Two of these, front and rear, tie the side walls of a robot arm's turret together; 1,000 a year. The datum is the plate's centre, on the turning axis's plane. The walls' inner faces are at ±24.6 mm, with slots of 4.3 × 3.3 mm at heights ±5.7 and an M3 screw at height 0 that reaches 9 mm inward. An inner wall's tab, 7 mm high and 3 mm thick, enters 4.2 mm to the right at height 0. At the front, a horn and link sweep a radius of 13.3 mm about an axis 10.5 mm behind the plate's mid-plane and 19.3 mm up. At the rear, a rod 3 mm thick, centred 14.1 mm to the right, dips to height 7.6. Each corner carries about 3 N.

The sweeping horn limits the height. At 17 mm high and 3 mm thick, the plate's top corner lies 14.1 mm from the shoulder axis and clears the 13.3 mm sweep. The rear rod would still strike that top edge, so a scallop 6 mm wide and 1.6 mm deep lets it through with 0.7 mm to spare. Cutting it in both plates keeps them one part.

Two tabs at each end locate the walls. Between them a slot 9.5 mm deep takes the screw, with a pocket for a captive M3 nut 3 mm from the edge. The screw then pulls along the sheet, where a thread in a 3 mm edge would split it. The scallop stops short of the nut.

A 3.3 × 7.3 mm window receives the inner wall. Everything is a flat outline, so laser-cut cast acrylic needs no second operation.

The part in build123d (millimetres):

```python
"""Cross plate, drawn flat: x to the right, y up, z to the rear. Its origin is level with its screws, on the front face, 1.5 mm ahead of the plate's centre; a shallow scallop, short of the nut, lets the drive rod pass at the rear"""

from build123d import *

T = 3.0  # cast acrylic
GAP = 0.3  # between layers that move
LAYER = T + GAP
FIT = 0.3  # play of a tab in its slot: the sheet varies by 0.24
TAB_LEAD = 0.4  # chamfer that leads a tab in
CLEAR = 3.3
NUT_AF = 5.5
NUT_H = 2.4
NUT_DEPTH, NUT_SLOT_DEPTH = 3.0, 9.5  # captive nut and screw tip, from the plate's edge
HORN_SEAT = 8.7
INSIDE = 8.7  # to the upper-arm links; the other layers follow outward
LAYERS = [INSIDE + k * LAYER for k in range(5)]
LEFT_FACE, RIGHT_FACE = -LAYERS[4] - T, LAYERS[3] + T + HORN_SEAT  # outer faces of the turret
TURRET_W = RIGHT_FACE - LEFT_FACE
ARM_Y = -(RIGHT_FACE + LEFT_FACE) / 2
CROSS_Z = 103.2
CROSS_H = 17.0
CROSS_TAB, CROSS_TAB_PITCH = 4.0, 11.4  # set in from the plate's edges, to leave a web in the walls' round corners
SCALLOP_Y, SCALLOP_W, SCALLOP_DEPTH = ARM_Y + LAYERS[2] + T / 2, 6.0, 1.6
CROSS_TABS = [CROSS_Z + side * CROSS_TAB_PITCH / 2 for side in (-1, 1)]
WALL_W = INSIDE - LAYER
WALL_TAB = 7.0
AHEAD = (Align.MIN, Align.CENTER)


def tabs(length, width):
    """A strip across a plate, whose two ends stand out as tabs."""
    with BuildSketch(mode=Mode.PRIVATE) as strip:
        Rectangle(length, width)
        chamfer(strip.vertices(), TAB_LEAD)
    return strip.sketch


def windows(length, width, *spots):
    with Locations(*spots):
        Rectangle(length, width, mode=Mode.SUBTRACT)


def nut_slot():
    """For a screw and its captive nut, from a plate's edge toward +x."""
    with BuildSketch(mode=Mode.PRIVATE) as slot:
        Rectangle(NUT_SLOT_DEPTH, CLEAR, align=AHEAD)
        with Locations((NUT_DEPTH, 0)):
            Rectangle(NUT_H + FIT, NUT_AF + FIT, align=AHEAD)
    return slot.sketch


inside = TURRET_W / 2 - T
with BuildPart() as p:
    with BuildSketch():
        Rectangle(2 * inside, CROSS_H)
        with Locations(*((0, z - CROSS_Z) for z in CROSS_TABS)):
            add(tabs(TURRET_W, CROSS_TAB))
        with Locations(Pos(-inside, 0), Pos(inside, 0) * Rot(0, 0, 180)):
            add(nut_slot(), mode=Mode.SUBTRACT)
        with Locations((SCALLOP_Y, CROSS_H / 2 - SCALLOP_DEPTH)):
            RectangleRounded(SCALLOP_W, CROSS_H, T / 2, align=(Align.CENTER, Align.MIN), mode=Mode.SUBTRACT)
        windows(T + FIT, WALL_TAB + FIT, (ARM_Y + WALL_W + T / 2, 0))
    extrude(amount=T)

result = p.part
```
